- Closes the front end of an outdoor robot's steel tub, and carries its scanner and front bumper.
- The tub is a folded channel of 2 mm mild steel, 360 wide outside, from 60 to 245 above the floor, open at the top between two lips, 32 wide, that are folded inward; its outer bends have a radius of 4.
- Datum: floor and centre plane, x across, z up.
- Bumper: M8 screws at x = ±132 and ±154, z = 135, into separate tapped pads welded behind.
- Scanner: four M4 from inside at x = ±26, z = 144 and 164; its cables pass a grommet for an 18 mm hole at z = 154.
- Bumper cable: M12 gland at x = 40, z = 109.
- Lifted by its bumpers, the 90 kg robot pulls with 220 N at each of two brackets here.
- Splash water and grit; the joint to the tub must be tight.
- 200 needed a year.

This can stay a flat plate. Flanges would stiffen it, but the tub's floor, sides and the weld all round already hold three of its edges, and the pads behind spread the bumper's pull. So it is laser-cut from 2 mm S235, the tub's own steel and thickness, which welds evenly, and it is coated with the weldment.

It measures 360 x 185 and covers the tub's cut end instead of sitting inside it. The seam then lies outside, where it can run all round and be tight. Corners of 4 mm follow the tub's bends.

The holes are plain clearance holes: 9 for the M8 screws, 4.5 for the scanner's M4 and 12.5 for the gland. The cable hole is 18, as the grommet asks. No thread is cut here, since 2 mm would hold less than two turns of M8.

The part in build123d (millimetres):

```python
"""Front wall. Here y is the height above the floor, and z points forward, out of the robot."""

from build123d import *

TUB_X = 180
TUB_Z = 60
TUB_TOP = 245
TUB_T = 2
BUMPER_Z = 97
BRACKET_X = 143
BRACKET_SCREWS, BRACKET_KEEPERS = [[(x, y) for x in (-11, 11)] for y in (38, -8)]  # the keepers' holes aren't drilled in this wall
EDGE_LEAD = (40, 12)
GLAND = 12
SCANNER_Z = (135, 173, 192, 205)
SCANNER_GRID = (52, 20)
CLEAR = {2.5: 2.9, 3: 3.4, 4: 4.5, 5: 5.5, 6: 6.6, 8: 9}
DOWN = (Align.CENTER, Align.CENTER, Align.MAX)


def grid(across, along):
    return [(x * across / 2, y * along / 2) for x in (-1, 1) for y in (-1, 1)]


def on_each(frames, *places):
    return [outer * place for outer in frames for place in places]


def spots(face, points, z=0):
    """Places on a face, its z pointing out of the work."""
    return [face * Pos(x, y, z) for x, y in points]


def drill(places, d, depth):
    with Locations(*places):
        Cylinder(d / 2, depth, align=DOWN, mode=Mode.SUBTRACT)


def slab(size, radius, z=0, at=(0, 0), mode=Mode.ADD):
    """A block with round upright corners, standing on z."""
    with BuildSketch(Plane.XY.offset(z)) as plan:
        with Locations(at):
            RectangleRounded(size[0], size[1], radius)
    extrude(plan.sketch, amount=size[2], mode=mode)


HERE = Location()
BRACKET_SEATS = [Pos(x, BUMPER_Z) for x in (-BRACKET_X, BRACKET_X)]
BUMPER_HOLES, KEEPER_HOLES = (on_each(BRACKET_SEATS, *spots(HERE, points)) for points in (BRACKET_SCREWS, BRACKET_KEEPERS))
EDGE_HOLE = Pos(0, BUMPER_Z) * Pos(*EDGE_LEAD)


def end_wall():
    """Adds the plate that closes an end of the tub; its outer face lies on z = 0."""
    slab((2 * TUB_X, TUB_TOP - TUB_Z, TUB_T), 2 * TUB_T, -TUB_T, (0, (TUB_TOP + TUB_Z) / 2))
    drill(BUMPER_HOLES, CLEAR[8], TUB_T)


with BuildPart() as wall:
    end_wall()
    middle = Pos(0, sum(SCANNER_Z[:2]) / 2)
    drill(spots(middle, grid(*SCANNER_GRID)), CLEAR[4], TUB_T)
    drill([middle], 18, TUB_T)
    drill([EDGE_HOLE], GLAND + 0.5, TUB_T)

result = wall.part
```
